- Lines the passage that takes cables and tubes from a biosafety cabinet's work area, through the space beside it, to an outer side panel.
- Datum: the passage's axis and the outer face of the 1.5 mm stainless work-area wall. The wall has a 48 mm hole. The panel's inner face is 67.8 mm away and has a 48 mm hole on the same axis. The panel swings open on rear hinges.
- A foam plug, 50 mm across and 40 mm long, sits from 8.5 to 48.5 mm. A rubber ring's 49.2 mm spigot reaches in to 8.5 mm.
- Plug and ring go in from the work area and come out the same way, each with about 30 N (estimated).
- The joint to the wall is part of a shell that is tight at 500 Pa.
- 5 to 40 °C; wiped with 70% ethanol, or with bleach and then rinsed.
- 2,000 a year.

The sleeve has to grip a foam plug, seal to the wall and leave the panel free to swing. I mould it in ABS.

The bore narrows from 48 mm at the wall to 45.6 mm at the far end. That squeezes the 50 mm plug by 2.3 to 3.7 mm, and the plug gets looser as it is pushed back into the work area. The outside tapers the same way, about 1 degree a side, so the wall stays close to 2.5 mm and the part leaves a long core without slides.

A 72 mm flange is bonded to the wall's outer face. Pushing the plug in pulls on that bond, but 30 N over its 2,260 mm² is only 0.013 MPa. Pushing the plug out presses the flange home. A 1.2 mm radius eases the corner between flange and tube.

At 66.8 mm long, the sleeve stops 1 mm short of the closed panel. How ABS and its bond stand up to bleach is to be tested.

CAD program (FreeCAD, mm):

```python
"""Port sleeve."""

import FreeCAD as App
import Part
from FreeCAD import Vector

T = 1.5
SKIN = 1.2
INNER, SIDE = 616, 686.5  # half widths: work area, side panels
WALL = INNER + T
PORT_D = 48
RING_D = 72


def turned(*profile):
    points = [Vector(r, 0, z) for r, z in profile]
    half = Part.Face(Part.makePolygon(points + points[:1]))
    return half.revolve(Vector(0, 0, 0), Vector(0, 0, 1), 360)


bore, length = PORT_D / 2, SIDE - SKIN - 1 - WALL
sleeve = turned((bore, 0), (RING_D / 2, 0), (RING_D / 2, 2.5), (bore + 2.5, 2.5), (bore + 1.3, length), (bore - 1.2, length))
corner = [e for e in sleeve.Edges if isinstance(e.Curve, Part.Circle) and abs(e.Curve.Radius - (bore + 2.5)) < 1e-4]
sleeve = sleeve.makeFillet(1.2, corner)

result = sleeve
Part.show(result)
```
